We need a right-angled joint between construction beams, 1.3 million a year.

The origin is the corner's centre; the legs run along +x and +z. One beam lies below, centred on z = -8, with holes to be filled at x = 0 and 16. The other stands at x = -8, with holes at z = 0 and 16. Beams are 7.8 mm thick. Their holes are 4.9 mm, with recesses 5.7 mm wide and 0.9 mm deep at both mouths.

The joint must also accept loose pins: along y at the corner and both leg ends, and from outside through each leg's middle, at 8 mm. Those pins are 4.8 mm, with a 5.5 mm collar, and latch 7 mm in from the joint plane.

Worst load: someone lifts the whole robot by the upright beam, 10.3 N toward +z. Assembly is by hand.

With loose pins the joint would need four more pieces, so each leg carries two moulded ones on its outside. They are hollow and slit, with a 5.3 mm lip that snaps into the beam's far recess. The lift acts 8 mm outside the corner pin, so that pin sees 10.3 x 24 / 16 = 15.5 N. With a 35 degree ramp on the lip's inner side it would hold about 15 N by estimate, 0.5 N short of the worst load, and lifting by one post alone might pull it out. The ramp is therefore 45 degrees, 0.35 mm long. With a friction of 0.2 the hold grows by 1.5 / 1.05, to about 21 N, which is enough for the lift.

The legs are 7.7 by 7.8 mm and fit the 8 mm grid beside other beams. Pockets keep the sections thin.

Loose pins through the middle holes need something to latch on. A recess there would be an undercut for a slide coming from outside. Instead the leg's inner face is cut back to 3 mm from its centreline, exactly 7 mm from the joint plane, and the lip catches on that face. One slide per leg then forms two pin bores and the middle hole. A hole like those at the leg's ends, narrowest at the centreline, would widen by 0.04 mm a side toward the inner face, which is a small undercut for that slide. The middle hole therefore tapers one way, from 5.02 mm at the outer recess to 4.9 mm at the inner face.

Acetal is chosen for the snaps, and injection moulding for the volume.

The part in FreeCAD (millimetres):

```python
"""Corner connector. Legs along +x and +z, with two pins on the outside of each."""

import math
import FreeCAD as App
import Part
from FreeCAD import Vector

PITCH = 8
BEAM_W, BEAM_T = 7.7, 7.8
DRAFT = 0.7
HOLE_D, RECESS_D, RECESS_H = 4.9, 5.7, 0.9
POCKET_WAIST, POCKET_W, POCKET_H = 0.55, 5.6, 2.4  # coring between the holes
PIN_D, PIN_BORE = 4.8, 3.1
COLLAR_D, LIP_D, LIP_W = 5.5, 5.3, 4.7
SLIT_W, SLIT_Z = 1.1, 1.7  # the halves give 0.2 at 2% strain
END_PLAY = 0.1
ORIGIN, X, Y, Z = Vector(0, 0, 0), Vector(1, 0, 0), Vector(0, 1, 0), Vector(0, 0, 1)
SLOPE = math.tan(math.radians(DRAFT))


def turned(points):
    """A solid of revolution about z, from (radius, z) corners."""
    wire = Part.makePolygon([Vector(r, 0, z) for r, z in points + points[:1]])
    return Part.Face(wire).revolve(ORIGIN, Z, 360)


def prism(points, length):
    """A bar along +x from x = 0, from (y, z) corners."""
    wire = Part.makePolygon([Vector(0, y, z) for y, z in points + points[:1]])
    return Part.Face(wire).extrude(Vector(length, 0, 0))


def waisted_disc(diameter, height):
    """A disc along y with draft both ways from its middle plane."""
    r, h = diameter / 2, height / 2
    end = r - h * SLOPE
    disc = turned([(0, -h), (end, -h), (r, 0), (end, h), (0, h)])
    # the seam goes to the upper left, clear of the faces that remain
    return disc.rotated(ORIGIN, X, -90).rotated(ORIGIN, Y, -135)


def block(x0, x1, y0, y1, z0, z1):
    return Part.makeBox(x1 - x0, y1 - y0, z1 - z0, Vector(x0, y0, z0))


def stadium(start, end, width):
    """A slot outline between two centres on the x axis."""
    r = width / 2
    return Part.Face(Part.Wire([
        Part.LineSegment(Vector(start, -r, 0), Vector(end, -r, 0)).toShape(),
        Part.Arc(Vector(end, -r, 0), Vector(end + r, 0, 0), Vector(end, r, 0)).toShape(),
        Part.LineSegment(Vector(end, r, 0), Vector(start, r, 0)).toShape(),
        Part.Arc(Vector(start, r, 0), Vector(start - r, 0, 0), Vector(start, -r, 0)).toShape(),
    ]))


def on_both_legs(shapes):
    """Shapes of the leg along x, and the same on the leg along z."""
    return shapes + [shape.rotated(ORIGIN, Vector(1, 0, 1), 180) for shape in shapes]


def pin_hole():
    """The kit's pin hole along y, with a recess at both mouths."""
    mouth, floor = BEAM_T / 2 + 0.2, BEAM_T / 2 - RECESS_H
    flare = HOLE_D / 2 + floor * SLOPE
    half = [(flare, floor), (RECESS_D / 2 - 0.015, floor), (RECESS_D / 2, mouth), (0, mouth)]
    hole = turned([(r, -z) for r, z in half[::-1]] + [(HOLE_D / 2, 0)] + half)
    return hole.rotated(ORIGIN, X, -90)


def middle_hole():
    """A pin hole that a slide forms from -z. It narrows all the way to the leg's inner face, where a pin's lip catches."""
    mouth, floor = BEAM_T / 2 + 0.2, BEAM_T / 2 - RECESS_H
    return turned([(0, -mouth), (RECESS_D / 2, -mouth), (RECESS_D / 2 - 0.015, -floor),
                   (HOLE_D / 2 + 0.06, -floor), (HOLE_D / 2, floor), (0, floor)])


def coring(inner):
    """The pockets in both faces of the leg along x, between its end holes and around the middle one."""
    mouth, floor = BEAM_T / 2 + 0.1, BEAM_T / 2 - POCKET_H
    low = POCKET_W / 2
    walls = [
        waisted_disc(BEAM_W, 2 * PITCH),
        waisted_disc(PITCH - POCKET_WAIST + 2 * mouth * SLOPE, 2 * PITCH).translated(Vector(2 * PITCH, 0, 0)),
        Part.makeCylinder(3.5, 2 * PITCH, Vector(PITCH, 0, -PITCH)),
    ]
    pockets = []
    for side in (-1, 1):
        pocket = prism([(side * mouth, -low), (side * floor, -low + (mouth - floor) * SLOPE),
                        (side * floor, inner - 1), (side * mouth, inner - 1)], 2 * PITCH)
        pockets.append(pocket.cut(walls))
    return pockets


def pin_end(root=0.0):
    """Half a collar on z = 0 and a hollow, slit shank.

    A lip at the tip snaps into the far recess. It is oval, so that it passes the hole when the slit closes.
    Its ramp of 32 degrees lets it in with about 15 N, and the one of 45 degrees holds it up to about 21 N.
    """
    tip, shank, bore, oval = PITCH - 1.5 * END_PLAY, PIN_D / 2, PIN_BORE / 2, (LIP_D - LIP_W) / 2
    crest = LIP_D / 2 + 0.035  # the ramps run on a little, and the oval trims them
    end = turned([(bore, -root), (COLLAR_D / 2, -root), (COLLAR_D / 2, RECESS_H), (shank, RECESS_H),
                  (shank, tip - 0.92), (crest, tip - 0.635), (crest, tip - 0.605), (2.3, tip), (bore, tip)])
    end = end.rotated(ORIGIN, Z, 85)  # the seam goes into the slit
    end = end.cut(block(-SLIT_W / 2, SLIT_W / 2, -PITCH, PITCH, SLIT_Z, PITCH))
    lip = stadium(-oval, oval, LIP_W).extrude(Vector(0, 0, 4)).translated(Vector(0, 0, tip - 2))
    around = Part.makeCylinder(PITCH / 2, 2, Vector(0, 0, tip - 1)).cut(lip)
    return end.cut(around)


# Three holes long on each leg: holes along y at the ends and across the leg between them
inner = BEAM_T / 2 - RECESS_H  # a leg's inner face
half_w, half_t = BEAM_W / 2, BEAM_T / 2
edge = half_w - half_t * SLOPE
beam = prism([(-half_t, inner), (-half_t, -edge), (0, -half_w), (half_t, -edge), (half_t, inner)], 2 * PITCH)
disc = waisted_disc(BEAM_W, BEAM_T)
leg_end = disc.translated(Vector(2 * PITCH, 0, 0)).cut(block(0, 2 * PITCH, -PITCH, PITCH, -PITCH, inner))
corner = disc.common(block(-PITCH, 0, -PITCH, PITCH, -PITCH, 0))

part = corner.fuse(on_both_legs([beam, leg_end])).removeSplitter()
part = part.cut(on_both_legs(coring(inner)))
part = part.cut(on_both_legs([middle_hole().translated(Vector(PITCH, 0, 0))]))

pin = pin_end(root=1.4).rotated(ORIGIN, X, 180)
for placed in on_both_legs([pin.translated(Vector(x, 0, -PITCH / 2)) for x in (0, 2 * PITCH)]):
    part = part.fuse(placed)

hole = pin_hole()
part = part.cut([hole.translated(Vector(*at)) for at in ((0, 0, 0), (2 * PITCH, 0, 0), (0, 0, 2 * PITCH))])

result = part
Part.show(result)
```
